Inside a robot's wrist, a short shaft takes the drive from a mitre gear to the reducer that turns the tool, at up to 6,120 rpm and, with losses, 0.63 N m. It runs greased in two 688 bearings (8 x 16 x 5 mm, inner rings 10.6 mm outside); counted from the front bearing's front face, the rear bearing lies 17.5 to 22.5 mm behind, then a 0.5 mm shim, then the gear's 8 mm bore up to 34 mm behind, with an M3 set screw in the gear that bears on its key and keeps it in place along the shaft. Ahead, the reducer's hub has an 8 mm bore from 8 to 18 mm and a 3 mm end web for an M3 screw; both hubs have keyways for 2 mm keys, the shaft must not shift along its axis, and 1,500 are needed a year.

With 8 mm bores in every neighbour, the shaft is one plain diameter with a single collar, turned from C45. It is 7.98 mm thick, so the inner rings slide on and no bearing is pressed through its balls. Medium retaining compound keeps the rings from creeping on it.

The torque is small for that size: 16 · 630 / (π · 7.98³) = 6.3 MPa in the full section. The keys matter more. At 4 mm radius they carry 158 N on a flank of 6 x 0.8 mm, which is 33 MPa and still easy for C45. Each slot is 1.2 mm deep and 8 mm long.

The collar is 8 mm long and fills the space between the front bearing and the reducer's hub. It is 10.5 mm in diameter, so it bears on the inner ring only. With the gear and its shim against the rear bearing, it holds the shaft both ways.

An M3 thread in the front end takes the screw that draws the hub against the collar. The whole shaft is 51.7 mm long. Its end ahead of the collar takes 9.7 mm of that, 0.3 mm less than the hub's bore is deep: at the full 10 mm it could meet the web before the hub meets the collar. With both depths held to 0.1 mm either way, at least 0.1 mm stays free.

The model, in OpenSCAD:

```openscad
// J6 input shaft. z = 0 lies 3 mm behind the front bearing's front face, and +z points ahead, to the reducer.

$fn = 96;

SLIP = 0.02;
PITCH = 0.5;
KEY_ON = 2;  // width of the parallel key
PARALLEL_KEY = [1.2, 8];  // DIN 6885 A: depth in the shaft, and length
BEARING = [8, 16, 5];  // 688
shaft = [-31, 20.7];  // the front end stays 0.3 short of the web in the reducer's hub
collar = [3, 11];
keys = [-24, 16];
thread = 3;
chamfer = 0.3;
eps = 0.01;

inner_ring_d = BEARING[0] + (BEARING[1] - BEARING[0]) * 0.325;
r = (BEARING[0] - SLIP) / 2;
collar_r = inner_ring_d / 2 - 0.05;

// Blind threads; the tap drill goes two pitches deeper and ends in its point.
module tap(thread, depth) {
    core = (thread - PITCH) / 2;
    deep = depth + 2 * PITCH;
    rotate_extrude()
        polygon([
            [0, -deep - core * 0.36], [core, -deep], [core, -depth],
            [thread / 2, -depth], [thread / 2, eps], [0, eps]
        ]);
}

// Keys lie on the +x side of their shaft; z is the key's middle.
module keyslot(z) {
    translate([BEARING[0] / 2 - PARALLEL_KEY[0], 0, z])
        hull()
            for (s = [-1, 1])
                translate([0, 0, s * (PARALLEL_KEY[1] - KEY_ON) / 2])
                    rotate([0, 90, 0])
                        cylinder(d = KEY_ON, h = 4);
}

module shaft_body() {
    low = shaft[0];
    high = shaft[1];
    rotate_extrude()
        polygon([
            [0, low], [r - chamfer, low], [r, low + chamfer],
            [r, collar[0]], [collar_r, collar[0]], [collar_r, collar[1]], [r, collar[1]],
            [r, high - chamfer], [r - chamfer, high], [0, high]
        ]);
}

difference() {
    shaft_body();
    for (z = keys)
        keyslot(z);
    translate([0, 0, shaft[1]])
        tap(thread, 2 * thread + 0.5);
}
```
